This part carries a robot vacuum's brush roller and leads its air away while it follows the floor. Datum: middle of the roller's axis; x left, y rearward, z up.

- Roller: Ø40.8 × 154, 1,130 rpm. Right end: a loose bearing block, 15.7 square, x −79.4 to −86.5. Left end: a 7 mm square drive, its last 6 mm in the gear case's socket. It must drop out downward.
- Gear case: seats at x 90; screws at (y, z) 14.5, 2.5 and −2, 15. Peak torque 0.17 N m.
- Pivots: y −72, z 0, in saddles 5.4 wide and 3.2 thick at x −38 and 32. Travel 4° up, 2° down. Stops: above at x ±53, z 29.2; below at x −33 and 27, y −33, z −4.4.
- Guard: meets at z −11.5; four 10 mm hooks catch at z 0: x ±68, y −25.3 and x ±47.5, y 36.2.
- Air boot: grips a mouth 70 × 21.9 ending at y 28.6, centred at z 11.

100,000 a year; grit and hair.

Roller, gear case, guard and air mouth all have to move together, so they share one ABS moulding. Its core is a half-round chamber of 21.3 mm radius, 0.9 mm outside the bristles, with a 2.8 mm wall. The chamber is open below. A pocket at the right end takes the bearing block and a downward slot at the left passes the square drive, so the roller comes out downward once the guard is off: its right end swings down first, and the square is then drawn out of the gear case.

A throat leads rearward with a bore of 65 × 17.7 mm. A bead 0.5 mm high at its end keeps the boot on.

Two arms, 4 mm wide and 6 mm high, reach forward to 5 mm pivot pegs. The long reach turns 4° into 72 × sin 4° = 5 mm of lift at the roller. The guard's hooks close over four ledges whose tops lie at axis height.

The mould parts on the roller's axis. One slide cores the throat, and another forms the screw bosses for the gear case.

The model, in FreeCAD:

```python
"""Roller housing. It floats on two arms, and carries roller, gear case and guard.
The origin is the robot's, on the floor; the middle of the roller's axis lies at (-7, 27, 20.5)."""

import math
import FreeCAD as App
import Part
from FreeCAD import Vector

DRAFT = 0.55
ROLLER_X = -7
ROLLER_Y = 27
ROLLER_Z = 20.5
ROLLER_L = 154
GUARD_X = (-96, 82)
GUARD_TOP = 9
CHAMBER_R, THROAT_W, THROAT_TOP, THROAT_END, BEAD = 21.3, 70, 42.4, 55.6, (0.5, 1.4)
FLOAT_Y = -45
FLOAT_ARMS = (-40, 20)
FLOAT_SADDLES = (-45, 25)
FRONT_HOOKS = (-75, 61)
REAR_HOOKS = (-54.5, 40.5)
DRIVE_X = 83
DRIVE_SCREWS = [(14.5, 2.5), (-2, 15)]
SMALL_PILOT = 1.7
TAPER = math.tan(math.radians(DRAFT))


def rect(x0, x1, y0, y1, z, r=0):
    """A level rectangular wire, with its corners rounded by r."""
    if not r:
        return Part.makePolygon([Vector(x0, y0, z), Vector(x1, y0, z), Vector(x1, y1, z), Vector(x0, y1, z), Vector(x0, y0, z)])
    k = r * (1 - math.sqrt(0.5))

    def line(a, b):
        return Part.LineSegment(Vector(*a, z), Vector(*b, z)).toShape()

    def arc(a, b, c):
        return Part.Arc(Vector(*a, z), Vector(*b, z), Vector(*c, z)).toShape()

    return Part.Wire([
        line((x0 + r, y0), (x1 - r, y0)),
        arc((x1 - r, y0), (x1 - k, y0 + k), (x1, y0 + r)),
        line((x1, y0 + r), (x1, y1 - r)),
        arc((x1, y1 - r), (x1 - k, y1 - k), (x1 - r, y1)),
        line((x1 - r, y1), (x0 + r, y1)),
        arc((x0 + r, y1), (x0 + k, y1 - k), (x0, y1 - r)),
        line((x0, y1 - r), (x0, y0 + r)),
        arc((x0, y0 + r), (x0 + k, y0 + k), (x0 + r, y0)),
    ])


def prism(x0, x1, y0, y1, z0, z1, r=0):
    """The rectangle carried from z0 to z1, narrowing by the draft as it goes."""
    d = abs(z1 - z0) * TAPER
    start = rect(x0, x1, y0, y1, z0, r)
    end = rect(x0 + d, x1 - d, y0 + d, y1 - d, z1, r - d if r else 0)
    return Part.makeLoft([start, end], True, True)


def bore(d, places, mouth, end, lead=0.3):
    """Holes along -x with a lead-in at the mouth."""
    tools = []
    for y, z in places:
        tools.append(Part.makeCylinder(d / 2, mouth - end, Vector(end, y, z), Vector(1, 0, 0)))
        tools.append(Part.makeCone(d / 2, d / 2 + lead, lead, Vector(mouth - lead, y, z), Vector(1, 0, 0)))
    return tools


def peg(d, y, z, root, tip, lead=0.3):
    """A straight pin along x with a lead-in at the tip."""
    way = Vector(math.copysign(1, tip - root), 0, 0)
    below = tip - math.copysign(lead, tip - root)
    pin = Part.makeCylinder(d / 2, abs(below - root), Vector(root, y, z), way)
    return pin.fuse(Part.makeCone(d / 2, d / 2 - lead, lead, Vector(below, y, z), way))


ROLLER_ENDS = (ROLLER_X - ROLLER_L / 2, ROLLER_X + ROLLER_L / 2)


def chamber(r, low, flare, x0, x1):
    """The roller chamber's section, carried from x0 to x1: a half round on two nearly upright walls."""
    left, right = Vector(x0, ROLLER_Y - r, ROLLER_Z), Vector(x0, ROLLER_Y + r, ROLLER_Z)
    walls = Part.makePolygon([left, Vector(x0, ROLLER_Y - r - flare, low), Vector(x0, ROLLER_Y + r + flare, low), right])
    half = Part.Arc(right, Vector(x0, ROLLER_Y, ROLLER_Z + r), left).toShape()
    return Part.Face(Part.Wire(walls.Edges + [half])).extrude(Vector(x1 - x0, 0, 0))


def chamber_room():
    x0, x1 = ROLLER_ENDS
    room = chamber(CHAMBER_R, GUARD_TOP - 1, 0.15, x0 - 5, x1 + 5)
    return room.common(prism(x0 - 2.1, x1 + 2.1, -10, 70, GUARD_TOP - 1, 50))


def throat_bore():
    w, h = THROAT_W - 4.8, THROAT_TOP - ROLLER_Z - 4.2
    middle = (THROAT_TOP + ROLLER_Z) / 2
    tool = prism(ROLLER_X - w / 2, ROLLER_X + w / 2, middle - h / 2, middle + h / 2, -THROAT_END, -ROLLER_Y, 2)
    tool.rotate(Vector(0, 0, 0), Vector(1, 0, 0), 90)
    return tool


x0, x1 = ROLLER_ENDS
housing = chamber(CHAMBER_R + 2.8, GUARD_TOP, -0.15, x0 - 6, x1 + 6)
ends = [prism(x0 - 4.2, x1 + 4.2, -10, 70, ROLLER_Z, z) for z in (50, 0)]
housing = housing.common(ends[0].fuse(ends[1]))

pads = []
for z in (ROLLER_Z + 10.2, GUARD_TOP):
    pads.append(prism(GUARD_X[0] + 0.2, x0 - 3, ROLLER_Y - 10.2, ROLLER_Y + 10.2, ROLLER_Z, z, 1))
pads.append(prism(ROLLER_X - THROAT_W / 2, ROLLER_X + THROAT_W / 2, ROLLER_Y + 3, THROAT_END, ROLLER_Z, THROAT_TOP))
for z in (THROAT_TOP + BEAD[0], ROLLER_Z - BEAD[0]):
    pads.append(prism(ROLLER_X - THROAT_W / 2 - BEAD[0], ROLLER_X + THROAT_W / 2 + BEAD[0], THROAT_END - BEAD[1], THROAT_END, ROLLER_Z, z))
for x in REAR_HOOKS:
    pads.append(prism(x - 6, x + 6, 49, 63, ROLLER_Z, ROLLER_Z - 2.2))
    pads.append(prism(x - 0.9, x + 0.9, 49, 61, ROLLER_Z, ROLLER_Z + 5))
for x in FRONT_HOOKS:
    pads.append(prism(x - 6, x + 6, 1.9, 5, ROLLER_Z, ROLLER_Z - 2.2))
for x, saddle in zip(FLOAT_ARMS, FLOAT_SADDLES):
    out = math.copysign(1, saddle - x)
    for z in (ROLLER_Z + 3, ROLLER_Z - 3):
        pads.append(prism(x - 2, x + 2, FLOAT_Y - 4, 5.5, ROLLER_Z, z))
    pads.append(Part.makeBox(3.1, 8, 3, Vector(min(x, x + out * 3.1), FLOAT_Y - 4, ROLLER_Z - 1.5)))
    pads.append(peg(5, FLOAT_Y, ROLLER_Z, x, saddle + out * 2))
for one in pads:
    housing = housing.fuse(one).removeSplitter()

housing = housing.cut(chamber_room()).cut(throat_bore())
housing = housing.cut(prism(GUARD_X[0] + 2.1, x0, ROLLER_Y - 8.2, ROLLER_Y + 8.2, GUARD_TOP, ROLLER_Z + 7.9))
housing = housing.cut(chamber(5.5, 8, 0.2, x1, x1 + 6))

screws = [(ROLLER_Y + y, ROLLER_Z + z) for y, z in DRIVE_SCREWS]
length = DRIVE_X - x1 - 3
for y, z in screws:
    housing = housing.fuse(Part.makeCone(2.6, 2.6 - length * TAPER, length, Vector(x1 + 3, y, z), Vector(1, 0, 0)))
for tool in bore(SMALL_PILOT, screws, DRIVE_X, x1 + 4.5):
    housing = housing.cut(tool)

result = housing.removeSplitter()
Part.show(result)
```
